Two of these hang a gripper's round body under the bottom plate of an underwater vehicle, 58 mm apart.
- The body is an anodised tube of 35 mm diameter, its axis 31 mm below the plate's underside.
- The plate is 10 mm thick. Two M4 screws come down through it, 9.5 mm either side of the axis, and reach 9 mm below it.
- The body has to slide in endwise, be turned level, and then be locked from below with a hand tool.
- The jaws carry 1 kg, 194 mm ahead of the front clamp.
- If the jaws snag, the thrusters can pull the body lengthwise with 130 N, shared by both clamps.
- Sea water; the tube's finish must not be scratched.
- 400 a year.

A slit collar does the whole job in one piece: it lets the tube slide and turn, then grips it all round. Acetal springs without cracking, spares the anodising and does not corrode. Routed from 12 mm sheet, 400 a year need no tool.

The ring has 4 mm of wall. A 2.5 mm slit on one side is closed by an M3 screw, 25 mm from the axis, with its head below. At 500 N of screw pull and a friction of 0.2 the collar holds some 200 N, against the 65 N it needs.

A neck 30 mm wide rises to the plate and takes the two M4 threads. They are 11.5 mm deep for screws that enter 9, and their drill ends about 1.6 mm short of the bore. The 1 kg load pulls the front clamp down with about 43 N and pushes the rear one up with 33, little for these threads.

The model, in OpenSCAD:

```openscad
// Gripper clamp. A slit collar that hangs under the bottom plate.

$fn = 96;

SKID_Z = 43; // the jaws hang this far below the skids
BOTTOM_Z = SKID_Z + 12;
SLIT = 2.5;
GRIP_Z = SKID_Z - 19;
GRIP_D = 35;
CLAMP_T = 12;
CLAMP_WALL = 4;
CLAMP_HOLE = 9.5;
CLAMP_THREAD = 11.5;
CLAMP_NECK = 30;
CLAMP_PINCH = 25;
PITCH = 0.7; // M4
CLEAR = 3.4; // M3

PINCH_W = 16;
CLAMP_H = BOTTOM_Z - GRIP_Z;

outer = GRIP_D / 2 + CLAMP_WALL;
fillet_r = 2.1;
eps = 0.01;

// A round step on the z axis.
module bore(d, z0, z1) {
    translate([0, 0, min(z0, z1)])
        cylinder(d = d, h = abs(z1 - z0));
}

function drilled_depth(depth) = depth + 3 * PITCH;

// A blind metric thread, down from the origin, with its tap drill's run-out.
module tapped(d, depth) {
    bore(d, -depth, eps);
    bore(d - PITCH, -drilled_depth(depth), eps);
}

module face() {
    difference() {
        // round the inner corners where the neck and the pinch lugs meet the collar
        offset(r = -fillet_r) offset(delta = fillet_r)
            union() {
                circle(outer);
                translate([-CLAMP_NECK / 2, 0])
                    square([CLAMP_NECK, CLAMP_H]);
                translate([-CLAMP_PINCH - 4, -PINCH_W / 2])
                    square([CLAMP_PINCH + 4, PINCH_W]);
            }
        circle(GRIP_D / 2);
        translate([-GRIP_D, -SLIT / 2])
            square([GRIP_D, SLIT]);
    }
}

module clamp() {
    difference() {
        linear_extrude(CLAMP_T, center = true)
            face();

        translate([-CLAMP_PINCH, 0, 0])
            rotate([-90, 0, 0]) {
                bore(CLEAR, -PINCH_W, 0);
                bore(3, -eps, PINCH_W);
            }

        for (s = [1, -1])
            translate([s * CLAMP_HOLE, CLAMP_H, 0])
                rotate([-90, 0, 0])
                    tapped(4, CLAMP_THREAD);
    }
}

clamp();
```
